- One of two folding blades on a drone's rotor that turns clockwise, seen from above. Four such blades a drone: 120,000 a year.
- Datum: the blade's fold axis, 6.5 mm from the rotor's shaft; x outward.
- It swings on a hub boss 3.6 mm thick, between two plates 2.6 mm apart, by about 90° either way. Towards the shaft, 4 mm is free.
- The next rotor's axis is 253 mm away and carries blades of the same length. The tip may reach x = 115 mm.
- Lift per blade: about 1.1 N in hover at 5,500 rpm, 2.8 N at 9,000 rpm.
- Hover takes most of the battery, so it counts most.
- It hits grass and twigs now and then, and the owner then replaces the whole propeller.

Spin loads this part far more than lift does. The blade weighs about 2.6 g with its centre some 55 mm from the shaft, so at 9,000 rpm (942 rad/s) it pulls with 0.0026 × 942² × 0.055 = 127 N. The eye carries that in two sides of 1.4 x 2.4 mm: 19 N/mm². Glass-filled nylon has ample reserve there, and moulding gives the twisted form in one shot at a price an owner will pay for a spare.

A large rotor needs less power in hover. The tip is at 106.5 mm, a rotor of 226 mm, which leaves 27 mm to the neighbour's circle.

The blade is broadest, 21 mm, at 24 mm from the fold axis and set at 20° there. Both fall towards the tip, to about 8°, because the tip moves faster. Thickness goes from 2.2 mm at the root to 1 mm. The eye is 2.4 mm high and bored 3.8 mm, so the blade swings freely and straightens itself when the rotor spins up.

The model, in build123d:

```python
"""Clockwise blade."""

import math
from bisect import bisect
from functools import cache
from build123d import *

GAP = 0.1  # all round, between the hub's boss and the eye's bore
BLADE_BOSS_D = 3.6
BLADE_EYE_R = 3.3
BLADE_EYE_T = 2.4
BLADE = [(1.5, -2.6, 2.6, 0, 2.2), (6, -3.2, 3.2, 2, 2.1), (14, -7.5, 6.5, 14, 1.9), (24, -12, 9, 20, 1.7), (40, -11, 8.4, 17, 1.5),
         (70, -8.6, 6.8, 12, 1.3), (99, -6, 5, 9, 1.1), (104, -5.8, 3.6, 8, 1), (106.5, -5.4, 0.5, 8, 1)]
BLADE_CONING = 1.5  # the blades rise towards their tips
BLADE_EDGE = 0.7  # as thin as the mould fills


def tan(degrees):
    return math.tan(math.radians(degrees))


def peg(u, v, d, start, end, draft=0, on=Plane.XY):
    """A round boss, pin or hole from start to end; it narrows by the draft on its way."""
    high, foot = abs(end - start), Plane(on.from_local_coords((u, v, start)), on.x_dir, on.z_dir * math.copysign(1, end - start))
    return Solid.make_cone(d / 2, d / 2 - high * tan(draft), high, foot) if draft else Solid.make_cylinder(d / 2, high, foot)


def flipped(shape, about=Plane.YZ):
    return shape.mirror(about)


def even(rows, count):
    """Rows at even steps of x, on curves that pass through the given ones and never overshoot them."""
    steps = [b[0] - a[0] for a, b in zip(rows, rows[1:])]
    rates = [[(v - u) / h for u, v in zip(a, b)] for a, b, h in zip(rows, rows[1:], steps)]
    slopes = [rates[0], *([2 * p * q / (p + q) if p * q > 0 else 0 for p, q in zip(a, b)] for a, b in zip(rates, rates[1:])), rates[-1]]
    out = []
    for i in range(count):
        x = rows[0][0] + i * sum(steps) / (count - 1)
        k = min(bisect([r[0] for r in rows], x) - 1, len(steps) - 1)
        t, h = (x - rows[k][0]) / steps[k], steps[k]
        out.append([(1 + 2 * t) * (1 - t) ** 2 * a + t * (1 - t) ** 2 * h * p + t * t * (3 - 2 * t) * b + t * t * (t - 1) * h * q
                    for a, b, p, q in zip(rows[k], rows[k + 1], slopes[k], slopes[k + 1])])
    return out


def blade_sections():
    """At each station: the trailing edge, the middle of the camber line, the leading edge and the thickness."""
    for x, trail, lead, pitch, thick in even(BLADE[:-2], 15) + BLADE[-2:]:
        middle, camber = (trail + lead) / 2, 0.002 * pitch * (lead - trail)
        yield [Vector(x, y, y * tan(pitch) + rise + max(x - BLADE[1][0], 0) * tan(BLADE_CONING)) for y, rise in ((trail, 0), (middle, camber), (lead, 0))], thick


@cache
def blade_body():
    wires = []
    for (trail, middle, lead), thick in blade_sections():
        edge, half = Vector(0, 0, BLADE_EDGE / 2), Vector(0, 0, thick / 2)
        wires.append(Wire([Edge.make_three_point_arc(trail + edge, middle + half, lead + edge), Edge.make_line(lead + edge, lead - edge),
                           Edge.make_three_point_arc(lead - edge, middle - half, trail - edge), Edge.make_line(trail - edge, trail + edge)]))
    with BuildPart() as blade:
        add([Solid.make_loft(wires), peg(0, 0, 2 * BLADE_EYE_R, -BLADE_EYE_T / 2, BLADE_EYE_T / 2)])
        add(peg(0, 0, BLADE_BOSS_D + 2 * GAP, -2, 2), mode=Mode.SUBTRACT)
    return blade.part


hand = -1
shape = blade_body()
side = hand

with BuildPart() as piece:
    add(shape if side > 0 else flipped(shape, Plane.XZ))

result = piece.part
```
